- Carries a forklift's 48 V power units on a steel cross wall and spreads their heat.
- Datum: the wall's rear face, the truck's middle plane and the floor.
- Free wall: 265 mm to either side of the middle, from height 820 to a shelf at 1,200.
- Units, as foot width x height: two motor controllers 233 x 165, one steering controller 178 x 130, two contactors 98 x 90, a main fuse 118 x 40, a small fuse 78 x 30 and a relay 78 x 28. All take M5 screws from the front and weigh about 10 kg together.
- Heat: about 300 W at full work, mostly from the controllers. Fans draw air past.
- The units are wired and tested on the bench, then go in as one.
- 200 a year.

Bench assembly and heat both ask for one plate. I use 10 mm aluminium 6061: it spreads the controllers' heat over the whole panel and is thick enough for M5 threads, so no nuts are needed behind it. It is laser-cut, then drilled and tapped in a jig.

The panel is 512 x 362 mm and lies between heights 830 and 1,192, clear of the shelf by 8. The two motor controllers fill the top row: 2 x 233 mm with a gap of 21. The steering controller, contactors, fuses and relay share the space below, where short leads join them.

Four M8 screws hold the panel, 243 mm to either side. The upper pair sits at height 1,005, just under the motor controllers, because their feet leave no room at the top corners. With all units on, the panel weighs about 15 kg.

The part in FreeCAD (millimetres):

```python
"""Power panel. x runs forward, with the wall's rear face at x = 606; y = 0 is the truck's middle plane and z = 0 the floor."""

import FreeCAD as App
import Part
from FreeCAD import Vector

BOTH = (1, -1)
FAR = (-3000, 3000)
CLEAR = {3: 3.4, 4: 4.5, 5: 5.5, 6: 6.6, 8: 9, 10: 11, 12: 13.5, 16: 17.5, 20: 22}
REAR_WALL_X = (606, 621)
POWER_PANEL_Z, POWER_PANEL_T = (830, 1192), 10
PANEL_SCREWS = [(s * 243, z) for s in BOTH for z in (842, 1005)]
ON_PANEL = {"Traction controller": ((-127, 1103), (205, 165, 85)), "Pump controller": ((127, 1103), (205, 165, 85)), "Steering controller": ((-135, 920), (150, 130, 60)),
            "Contactor": ((20, 925), (70, 90, 95)), "Second contactor": ((150, 880), (70, 90, 95)), "Main fuse": ((160, 960), (90, 40, 40)), "Steering fuse": ((20, 993), (50, 30, 40)),
            "Precharge relay": ((140, 1002), (50, 28, 40))}
EX = Vector(1, 0, 0)


def holes(shape, span, d, places):
    low, high = span
    return shape.cut([Part.makeCylinder(d / 2, high - low, Vector(low, y, z), EX) for y, z in places])


def moved(places, by):
    return [(u + by[0], v + by[1]) for u, v in places]


def unit_holes(name):
    """The screw holes in a unit's base, about its middle."""
    length, width, _ = ON_PANEL[name][1]
    return [(a * (length / 2 + 7), b * (width / 2 - 10)) for a in BOTH for b in (BOTH if width > 95 else (0,))]


panel = Part.makeBox(POWER_PANEL_T, 512, POWER_PANEL_Z[1] - POWER_PANEL_Z[0],
                     Vector(REAR_WALL_X[0] - POWER_PANEL_T, -256, POWER_PANEL_Z[0]))
panel = panel.makeFillet(8, [e for e in panel.Edges if abs(e.Length - POWER_PANEL_T) < 1e-6])
panel = holes(panel, FAR, CLEAR[8], PANEL_SCREWS)
panel = holes(panel, FAR, 5, [q for name, (at, _) in ON_PANEL.items() for q in moved(unit_holes(name), at)])

result = panel
Part.show(result)
```
